A guide robot's column stands on a deck that sits on four posts above the chassis. I need that deck, 3,000 a year, for dry indoor use.

Datum: the column's axis, y rearward. The posts are 15 mm across, tapped M6, at (±96, ±85) below. Two uprights, 20 wide and 40 deep, stand on top at x ±60, each tapped M5 at y ±10. The base's cover is held by M4 screws from above at (±45, ±48), and a scanner's bracket by M4 screws from below at (±42, −85). Two bundles of leads, up to 30 mm thick, come up at (±24, 0) and mustn't chafe. The scanner's body stands ahead of y −97.

A press on the screen or hard braking puts up to 10 N m, fore and aft, into the feet of the two uprights together.

This is a flat part with many holes and no shape that needs a tool, so it is laser-cut from 3.04 mm DC01 and zinc plated.

Each upright brings 5 N m. Even if all of that crossed one half of the plate at y 0, where the lead hole leaves 118 − 36 = 82 mm, the section is 82 × 3.04² / 6 = 126 mm³ and the stress 40 MPa. Thinner sheet would save little weight, and it sits low in the robot anyway.

The outline is 236 × 190 mm with 10 mm corners. That leaves 6.7 mm of metal between the post holes and the front and rear edges, and 2 mm to the scanner. The lead holes are 36 mm, for rubber grommets, with a 12 mm bridge between them. Posts and uprights get clearance holes of 6.6 and 5.5 mm. The cover's and the scanner's screws get clinch nuts, so each is driven from one side.

CAD program (build123d, mm):

```python
"""Upper plate."""

from build123d import *

SIDES = (-1, 1)
CLEAR = {3: 3.4, 4: 4.5, 5: 5.5, 6: 6.6}  # ISO 273, medium
CLINCH = {4: (5.4, 7.9, 2), 5: (6.4, 8.7, 2), 6: (8.75, 11.05, 4.08)}  # hole, body, height


def grid(x, y, about=(0, 0)):
    return [(about[0] + i * x, about[1] + k * y) for i in SIDES for k in SIDES]


DECK_SCREWS = grid(45, 48)
PLATE = 3.04
UPPER = (236, 190, 10)
POSTS = grid(96, 85)
RISERS, RISER_D = [(s * 24, 0) for s in SIDES], 36
LIDAR_Y = -125
LIDAR_FEET = [(s * 42, 40) for s in SIDES]
UPRIGHT_X = 60
UPRIGHT_D = 40


def panel(wide, high, corner, at=(0, 0)):
    with BuildSketch() as outline:
        with Locations(at):
            RectangleRounded(wide, high, corner)
    return outline.sketch


LIDAR_SCREWS = [(x, y + LIDAR_Y) for x, y in LIDAR_FEET]
UPRIGHT_HOLES = grid(UPRIGHT_X, UPRIGHT_D / 4)


def plate(outline, thick, *holes):
    """A flat piece of sheet with groups of round holes, each (diameter, places)."""
    with BuildPart() as piece:
        with BuildSketch():
            add(outline)
            for d, spots in holes:
                with Locations(*spots):
                    Circle(d / 2, mode=Mode.SUBTRACT)
        extrude(amount=thick)
    return piece.part


result = plate(panel(*UPPER), PLATE, (CLEAR[6], POSTS), (CLEAR[5], UPRIGHT_HOLES), (CLINCH[4][0], DECK_SCREWS + LIDAR_SCREWS), (RISER_D, RISERS))
```
